This tray carries a rack power unit and hangs by two ears on its sides. Datum: middle of the front edge, on the underside; x right, y back, z up, in mm.
- Ears lie flat on both sides. Four M4 screws hold each: z 53 and 78.5, at y 21 and 93. Spare holes at the same heights, to set the ears further back: y 126, 198, 234, 270 and 306.
- Front panel, 441 wide, stands on the floor at z 1.2. M3 screws enter it at y 8.5: through the sides at z 22 and 66, through the floor at x 0 and ±190.
- Cover's underside: z 86.8. Its M3 screws: x ±215.5, y 52 and 266. Its rear lip starts at y 316.8, with M3 at x ±96, z 79.5.
- Floor: board M3 at x −55 and 45, y 110 and 180; terminal block M4 at x −155 and −109, y 115; earth M5 at x −75, y 62.
- Rack opening: 450. Two ears 2 mm thick leave the tray at most 446.
- Unit 6.2 kg, balanced near y 115. 4,000 a year.

The load is small: half of 61 N on each side, about 60 mm behind the middle of the ear's four screws, puts under 20 N on each. With the ears on the last holes, their middle 155 mm behind the balance, it is under 40 N. So 1.2 mm galvanised steel is enough. At 4,000 a year I punch one blank on a turret and fold it, with no tool of its own.

Floor, sides and back wall are one piece, 444 mm wide. The top of each side folds in as a ledge that reaches 11.5 mm from the outside, to carry the cover and its threads. A tab from each side folds in just in front of the back wall and closes the corner, 0.3 mm clear of it. Reliefs free the corners where two bends meet.

The front panel's side screws lie under the ears, so their holes are countersunk and the heads end flush; those in the floor are the same. The threads for ears, cover and board are clinched into plain round holes, since 1.2 mm of sheet holds too little thread of its own. The four ear nuts at y 21 are blind: live tabs stand beside them, and no screw may reach through.

The model, in FreeCAD:

```python
"""Chassis."""

import FreeCAD as App
import Part
from FreeCAD import Vector

WIDTH, DEPTH, HEIGHT = 444, 318, 88
SHEET, BEND_R = 1.2, 1  # zinc-coated, so that earth points and laps are plated where the powder is masked
SEAM, GAP = 0.3, 0.6  # play in a screwed lap, and between an edge and a coated face
HALF, MIDDLE, RIM = WIDTH / 2, HEIGHT / 2, HEIGHT - SHEET  # the cover lies on the rim
INNER = HALF - SHEET - SEAM  # half the width of the front panel and the back wall
BACK = DEPTH - SHEET - SEAM  # the lip of the cover hangs behind the back wall
RELIEF = SHEET + BEND_R + SHEET / 2
SIDE_END, CORNER_TAB_Z = BACK - SHEET - SEAM - RELIEF, (7, RIM - RELIEF)  # a tab of each side folds in before the back wall
LEDGE = 11.5
SHOULDER = RIM - SHEET - GAP  # front and back end here under the ledges
LEDGE_SCREW, FLANGE_SCREW = HALF - 6.5, 8.5
COVER_SCREW_X, COVER_SCREW_Y = 96, (52, DEPTH - 52)
PANEL_SCREW_X, PANEL_SCREW_Z = (-190, 0, 190), (MIDDLE - 22, MIDDLE + 22)
SINK = {3: (5.6, 3.9), 4: (7.5, 5.1)}  # countersink and its hole, by thread
CLINCH = {3: 4.2, 4: 5.4, 5: 6.4}  # hole for a clinch nut or standoff
EAR_SCREW_Y = (21, 93)
EAR_SCREW_Z = (34.5, 9)  # above the middle; the ear alone has them below it too, so that one ear serves both sides
SPARE_HOLE_Y = (126, 198, 234, 270, 306)
BLOCK_THREAD = 4
EARTH_THREAD = 5
SUPPLY_AT = (-5, 145)
SUPPLY_HOLES = (100, 70)
BLOCK_AT = (-132, 115)
BLOCK_STUDS = 46
EARTH_AT = (-75, 62)
SIDES = (-1, 1)

LEDGE_NUTS = [(s * LEDGE_SCREW, y) for y in COVER_SCREW_Y for s in SIDES]
LIP_NUTS = [(s * COVER_SCREW_X, HEIGHT - FLANGE_SCREW) for s in SIDES]
SIDE_NUTS = [(y, MIDDLE + z) for y in EAR_SCREW_Y + SPARE_HOLE_Y for z in EAR_SCREW_Z]
BLOCK_POSTS = [(BLOCK_AT[0] + s * BLOCK_STUDS / 2, BLOCK_AT[1]) for s in SIDES]

X, Y, Z = Vector(1, 0, 0), Vector(0, 1, 0), Vector(0, 0, 1)


def fillet_along_y(shape, radius):
    edges = [e for e in shape.Edges if abs(e.tangentAt(e.FirstParameter).y) > 0.99]
    return shape.makeFillet(radius, edges)


def fillet_at(shape, radius, point):
    edge = min(shape.Edges, key=lambda e: e.CenterOfMass.distanceToPoint(point))
    return shape.makeFillet(radius, [edge])


def prism(points, direction):
    return Part.Face(Part.makePolygon(points + points[:1])).extrude(direction)


# floor, sides and ledges
inside = fillet_along_y(
    Part.makeBox(WIDTH - 2 * SHEET, SIDE_END, RIM - 2 * SHEET, Vector(SHEET - HALF, 0, SHEET)),
    BEND_R,
)
opening = Part.makeBox(2 * (HALF - LEDGE), SIDE_END, MIDDLE, Vector(LEDGE - HALF, 0, MIDDLE))
body = fillet_along_y(Part.makeBox(WIDTH, SIDE_END, RIM, Vector(-HALF, 0, 0)), BEND_R + SHEET)
body = body.cut(inside).cut(opening)

# back wall
reliefs = [
    Part.makeBox(
        2 * RELIEF, 2 * (BACK - SIDE_END), 2 * RELIEF,
        Vector(s * HALF - RELIEF, SIDE_END, -RELIEF),
    )
    for s in SIDES
]
back = prism(
    [Vector(-INNER, y, z) for y, z in [
        (SIDE_END, 0), (BACK, 0), (BACK, SHOULDER),
        (BACK - SHEET, SHOULDER), (BACK - SHEET, SHEET), (SIDE_END, SHEET),
    ]],
    X * (2 * INNER),
)
back = fillet_at(back, BEND_R + SHEET, Vector(0, BACK, 0))
back = fillet_at(back, BEND_R, Vector(0, BACK - SHEET, SHEET))
back = back.cut(reliefs)

# corner tabs
tab = SIDE_END + RELIEF
corner_tab = prism(
    [Vector(x, y, CORNER_TAB_Z[0]) for x, y in [
        (HALF, SIDE_END), (HALF, tab), (HALF - LEDGE, tab),
        (HALF - LEDGE, tab - SHEET), (HALF - SHEET, tab - SHEET), (HALF - SHEET, SIDE_END),
    ]],
    Z * (CORNER_TAB_Z[1] - CORNER_TAB_Z[0]),
)
corner_tab = fillet_at(corner_tab, BEND_R + SHEET, Vector(HALF, tab, sum(CORNER_TAB_Z) / 2))
corner_tab = fillet_at(corner_tab, BEND_R, Vector(HALF - SHEET, tab - SHEET, sum(CORNER_TAB_Z) / 2))
body = body.fuse(back).fuse(corner_tab).fuse(corner_tab.mirror(Vector(0, 0, 0), X)).removeSplitter()

# holes for clinch nuts in the ledges, the back wall and the sides
body = body.cut(
    [Part.makeCylinder(CLINCH[3] / 2, MIDDLE, Vector(x, y, MIDDLE), Z) for x, y in LEDGE_NUTS]
    + [Part.makeCylinder(CLINCH[3] / 2, DEPTH, Vector(x, 0, z), Y) for x, z in LIP_NUTS]
    + [Part.makeCylinder(CLINCH[4] / 2, WIDTH, Vector(-HALF, y, z), X) for y, z in SIDE_NUTS]
)

# countersinks in the sides and the floor
mouth, hole = SINK[3]
sinks = [(Vector(s * HALF, FLANGE_SCREW, z), X * -s) for s in SIDES for z in PANEL_SCREW_Z]
sinks += [(Vector(x, FLANGE_SCREW, 0), Z) for x in PANEL_SCREW_X]
for at, inward in sinks:
    body = body.cut(Part.makeCylinder(hole / 2, SHEET, at, inward))
    body = body.cut(Part.makeCone(mouth / 2, 0, mouth / 2, at, inward))

# holes for clinch standoffs and studs
supply_posts = [
    (SUPPLY_AT[0] + i * SUPPLY_HOLES[0] / 2, SUPPLY_AT[1] + j * SUPPLY_HOLES[1] / 2)
    for i in SIDES for j in SIDES
]
result = body.cut(
    [Part.makeCylinder(CLINCH[3] / 2, SHEET, Vector(x, y, 0)) for x, y in supply_posts]
    + [Part.makeCylinder(BLOCK_THREAD / 2, SHEET, Vector(x, y, 0)) for x, y in BLOCK_POSTS]
    + [Part.makeCylinder(EARTH_THREAD / 2, SHEET, Vector(*EARTH_AT, 0))]
)
Part.show(result)
```
